A hydraulic cylinder balances the weight of a robot arm. This part guides its rod where it leaves the cylinder and keeps the oil in.

Datum: the cylinder head's outer face, z = 0, with z positive outward.
- The head's bore is 56 mm, with a recess 62 mm in diameter and 5 mm deep at its mouth.
- An oil way opens into the bore from z = −28.7 inward and must stay free.
- The rod is 35.94 mm in diameter, hard chromed and ground.
- A 15 mm steel plate with a 50.6 mm hole is clamped on the face and holds the part in.
- Oil pressure reaches 330 bar before a disc bursts.
- The rod moves about 200 mm with each full swing, in paper dust.
- Seals are to be stock sizes that can be changed.
- 60 a year.

The rod slides directly in this part, so I make it of phosphor bronze, with no separate bush. It is turned from tube; spigot, bore and grooves come from one chucking and are therefore concentric.

A 61.8 mm flange, 5 mm thick, fills the recess. At 330 bar the oil pushes with 33 × π/4 × (56² − 36²) = 48 kN. The flange's face then bears on the plate at 48,000 / (π/4 × (60.8² − 50.6²)) = 54 N/mm².

The spigot ends at z = −26, clear of the oil way. Outside it has a groove 4.9 mm wide for an O-ring and a back-up ring.

The bore is 36 mm and guides the rod over 25 mm. Toward the oil, a 46 mm groove takes a rod seal, which snaps in over a 44 mm lip. At the outer end a 44 mm groove takes a wiper against the dust. A 50 mm nose fills the plate's hole and gives the wiper its room.

The part in build123d (millimetres):

```python
"""Rod gland."""

import math
from typing import NamedTuple
from build123d import *

PLAY = 0.06
LEAD_IN = 0.5
GROOVE_DEPTH, GROOVE_W = 2, 3.5  # for an O-ring in a spigot
BACK_UP_T = 1.4  # in the counterbalance a back-up ring keeps each O-ring out of the gap behind it
BARREL_BORE = 56
RETAINER_T = 15
GLAND_NOSE_D, GLAND_D, GLAND_T, GLAND_IN = 50, 62, 5, 26
ROD_D = 36


def turned(points):
    """A solid about Z from its half section, given as (diameter, z)."""
    return Solid.revolve(Face(Wire.make_polygon([(d / 2, 0, z) for d, z in points])), 360, Axis.Z)


def drilled(table):
    """The cutters of a table of (hole, places)."""
    return [place * hole.tool() for hole, places in table for place in places]


def ring(bore, d, z0, z1):
    return turned([(bore, z0), (d, z0), (d, z1), (bore, z1)])


class Round(NamedTuple):
    """A turned piece: outside and bore as (diameter, z), both from the top down."""
    outside: list
    bore: list = ()

    def solid(self):
        return turned([*self.outside, *(self.bore[::-1] or [(0, self.outside[-1][1]), (0, self.outside[0][1])])])


def eased(d, top, bottom, way=1, c=LEAD_IN):
    """A diameter with a chamfer at each end; way is -1 for a bore."""
    return [(d - 2 * c * way, top), (d, top - c), (d, bottom + c), (d - 2 * c * way, bottom)]


def cord_seat(d, top, back_up=0):
    """An O-ring's groove in a spigot: bottom, mouth, from, to."""
    return d - 2 * GROOVE_DEPTH, d, top - GROOVE_W - back_up, top


CUP_SEAL_D = 46
CUP_SEAL_W = 7
WIPER_D = 44
WIPER_W = 4
SEAL_LIP_D, SEAL_LIP_Z = 44, 2 - GLAND_IN  # the rod seal snaps in over this lip, and the oil presses it against the far shoulder
GLAND = Round([*eased(GLAND_NOSE_D, RETAINER_T, 0)[:2], (GLAND_NOSE_D, 0), *eased(GLAND_D - 0.2, 0, 0)[:2], (GLAND_D - 0.2, -GLAND_T), (BARREL_BORE - PLAY, -GLAND_T), *eased(BARREL_BORE - PLAY, 0, -GLAND_IN)[2:]],
              [*eased(ROD_D + 4, RETAINER_T, 0, -1)[:2], (ROD_D + 4, RETAINER_T - 3), *eased(ROD_D, RETAINER_T - 3, 0, -1)[:2], (ROD_D, SEAL_LIP_Z + 1), (SEAL_LIP_D, SEAL_LIP_Z + 1), *eased(SEAL_LIP_D, 0, -GLAND_IN, -1)[2:]])
GLAND_GROOVES = [cord_seat(BARREL_BORE, -8, BACK_UP_T), (CUP_SEAL_D, ROD_D, SEAL_LIP_Z, SEAL_LIP_Z + CUP_SEAL_W + 1), (WIPER_D, ROD_D, RETAINER_T - 2 - WIPER_W, RETAINER_T - 2)]
shape = GLAND
holes = ()
grooves = GLAND_GROOVES

with BuildPart() as piece:
    add(shape.solid())
    for bottom, mouth, z0, z1 in grooves:
        add(ring(bottom, mouth + math.copysign(1, mouth - bottom), z0, z1), mode=Mode.SUBTRACT)
    if holes:
        add(drilled(holes), mode=Mode.SUBTRACT)

result = piece.part
```
